- A front leg for a quadcopter that weighs up to 3.3 kg with payload. Each aircraft has two, so 400 a year.
- Datum: the centre of a tenon at the chassis's underside; Z up; mm.
- The tenon hangs 11 down. It is 13 x 10, and flares to 16 x 13 over its top 4.5. One broad side holds an M3 insert, in the middle, at Z -7.
- The ground is at Z -62.
- An ordinary landing puts 100 N down the leg, or 50 N sideways at the foot.
- In a hard landing the leg must break before the chassis does, at no more than 250 N sideways at the foot.
- Crews change it outdoors with a hex key.

This leg has to be strong enough to land on, yet be the first thing to break. It is sintered in PA12, lying down, so that the layers run along it and the break doesn't depend on how they bond.

A mortise takes the tenon, with 0.15 mm of play on three sides; it bears on the side of the M3 cross screw. Just below, a hollow band thins the wall to about 1 mm. The section modulus there is about 200 mm³, 47 mm above the foot. A side load of 50 N gives 12 MPa. At 170 N it is 40 MPa, and at 250 N it is 59 MPa. Sintered nylon breaks at about 48 MPa in tension, which the outside of the band reaches at about 200 N. But nylon yields before it breaks: with the whole section at 48 MPa, its plastic modulus of 250 to 265 mm³ would carry 250 to 270 N. So the limit of 250 N has no sure margin. The exact load has to be tested, and the band cut deeper if the leg holds beyond 250 N.

Below the band the walls are 2.4 mm or more, so it breaks at the band. The hollow opens into the mortise and lets the powder out. The leg tapers from 25 x 20 mm at the chassis to a small foot.

The part in FreeCAD (millimetres):

```python
"""Front leg. Z is up; the brief's datum, the centre of the tenon at the chassis's underside, lies at X 133, Y 0, Z -12 here."""

import math
import FreeCAD as App
import Part
from FreeCAD import Vector

M3_CLEAR = 3.4
ARM_HEIGHT = 74
HULL_BOTTOM = -12
LEG_X, LEG_SCREW_Z, LEG_BOSS = 133, -19, 8
TENON, TENON_FLARE, TENON_ROOT, BREAK_ZS = (13, 10, 11), 1.5, 4.5, (-26.8, -24.4)


def rod(d, start, end):
    way = Vector(*end) - Vector(*start)
    return Part.makeCylinder(d / 2, way.Length, Vector(*start), way)


def rounded(xs, ys, r, z):
    """The wire of a rectangle with round corners, at height z."""
    (x0, x1), (y0, y1) = xs, ys
    k = r * (1 - math.sqrt(0.5))
    edges = [
        Part.LineSegment(Vector(x0 + r, y0, z), Vector(x1 - r, y0, z)),
        Part.Arc(Vector(x1 - r, y0, z), Vector(x1 - k, y0 + k, z), Vector(x1, y0 + r, z)),
        Part.LineSegment(Vector(x1, y0 + r, z), Vector(x1, y1 - r, z)),
        Part.Arc(Vector(x1, y1 - r, z), Vector(x1 - k, y1 - k, z), Vector(x1 - r, y1, z)),
        Part.LineSegment(Vector(x1 - r, y1, z), Vector(x0 + r, y1, z)),
        Part.Arc(Vector(x0 + r, y1, z), Vector(x0 + k, y1 - k, z), Vector(x0, y1 - r, z)),
        Part.LineSegment(Vector(x0, y1 - r, z), Vector(x0, y0 + r, z)),
        Part.Arc(Vector(x0, y0 + r, z), Vector(x0 + k, y0 + k, z), Vector(x0 + r, y0, z)),
    ]
    return Part.Wire([e.toShape() for e in edges])


def tenon(play=0):
    """The chassis's tenon for a leg, flared at its root; with play, the leg's mortise, which bears on the side of the screw."""
    length, width, depth = TENON
    rows = [(HULL_BOTTOM + 0.2, TENON_FLARE), (HULL_BOTTOM, TENON_FLARE), (HULL_BOTTOM - TENON_ROOT, 0), (HULL_BOTTOM - depth + 0.6, 0), (HULL_BOTTOM - depth - 2.5 * play, -0.6)]
    return Part.makeLoft([rounded((LEG_X - length / 2 - more - play, LEG_X + length / 2 + more + play), (-width / 2 - more, width / 2 + more + play), 2 + more, z) for z, more in rows], True, True)


def leg_head(leg, break_line):
    """The mortise for the chassis's tenon, and the boss of the cross screw. Under them the wall is thinned from inside, so that a side load at the foot breaks the leg there, before the tenon."""
    leg = leg.cut(Part.Face(break_line).extrude(Vector(0, 0, BREAK_ZS[1] - BREAK_ZS[0])))
    leg = leg.fuse(rod(7.6, (LEG_X, 0, LEG_SCREW_Z), (LEG_X, -LEG_BOSS, LEG_SCREW_Z)))
    leg = leg.cut(rod(6.2, (LEG_X, -LEG_BOSS, LEG_SCREW_Z), (LEG_X, -LEG_BOSS - 4, LEG_SCREW_Z)))
    leg = leg.cut(rod(M3_CLEAR, (LEG_X, 0, LEG_SCREW_Z), (LEG_X, -LEG_BOSS, LEG_SCREW_Z)))
    return leg.cut(tenon(0.15))


rows = [(HULL_BOTTOM, 12.5, 9.8), (-15, 10.5, 8.4), (-20, 8.6, 7.4), (-28, 7.8, 7), (-69, 6.4, 5.8), (-72.5, 5.2, 4.6), (-ARM_HEIGHT, 3.4, 3)]
leg = Part.makeLoft([rounded((LEG_X - a, LEG_X + a), (-b, b), 0.6 * b, z) for z, a, b in rows], True, True)
leg = leg.cut(Part.makeLoft([rounded((LEG_X - a, LEG_X + a), (-b, b), 0.6 * b, z) for z, a, b in ((-22, 5, 3.6), (-68, 4, 3.4))], True, True))
leg = leg_head(leg, rounded((LEG_X - 6.9, LEG_X + 6.9), (-6, 6), 3.3, BREAK_ZS[0]))

result = leg.removeSplitter()
Part.show(result)
```
